This is the rigid backing of a driverless sweeper's front bumper. A pressure-sensitive rubber edge, 34 mm high, is bonded along its front, and the whole bumper slides back when it touches something.

Needs:
- Cover at least 650 mm of width, with the ends falling back at least 80 mm, so that a glancing touch slides off.
- Two steel arms, 30 mm wide and 25 mm high, meet it from behind, 178 mm either side of the middle and centred on its height.
- The rubber edge needs a smooth face without kinks.
- At the end of its travel the machine may still push with 670 N, and all of that can land on one end of the bar.
- Outdoors, with stone chips and winter salt.
- Volume: 200 a year.

The edge wants one smooth curve and the arms want a flat back to weld to. A square tube rolled to a single radius gives both without a tool of its own. I take 25 × 25 × 2 mm S235, as high as the arms, powder-coated after welding.

Winter salt rules out open ends: powder hardly reaches inside the tube, so brine would rust it from within. A 25 × 25 × 2 mm steel cap therefore closes each end, welded all round and ground smooth before coating. The tube is cut 2 mm short at each end, so the caps lie within the bar's length.

The centre line has a radius of 700 mm over 62°. That covers 734 mm at the front face and sets the ends 100 mm back.

The worst load is 670 N at one end, 167 mm beyond the arm's edge: 670 × 167 / 1,228 = 91 MPa, well under S235's yield. The tube leaves the rubber edge 4.5 mm proud above and below, so rubber meets an obstacle before steel does.

The model, in CadQuery:

```python
"""Bumper bar."""

import math

import cadquery as cq

BUMPER_R = 700
BUMPER_HALF = 31
BUMPER_TUBE = 25
BUMPER_CAP = 2  # thickness of the cap welded on each end


def bowed(section, half):
    return (
        cq.Workplane("XZ")
        .placeSketch(section)
        .revolve(2 * half, (0, 0), (0, 1))
        .rotate((0, 0, 0), (0, 0, 1), 180 - half)
    )


section = (
    cq.Sketch()
    .push([(BUMPER_R, 0)])
    .rect(BUMPER_TUBE, BUMPER_TUBE)
    .reset()
    .vertices()
    .fillet(3)
    .reset()
)

hollow = (
    cq.Sketch()
    .push([(BUMPER_R, 0)])
    .rect(BUMPER_TUBE - 4, BUMPER_TUBE - 4)
    .reset()
    .vertices()
    .fillet(1)
    .reset()
)

cap_angle = math.degrees(math.atan2(BUMPER_CAP, BUMPER_R))  # degrees

capped = bowed(section, BUMPER_HALF).cut(
    bowed(hollow, BUMPER_HALF - cap_angle)  # the hollow ends at the caps
)

result = capped
```
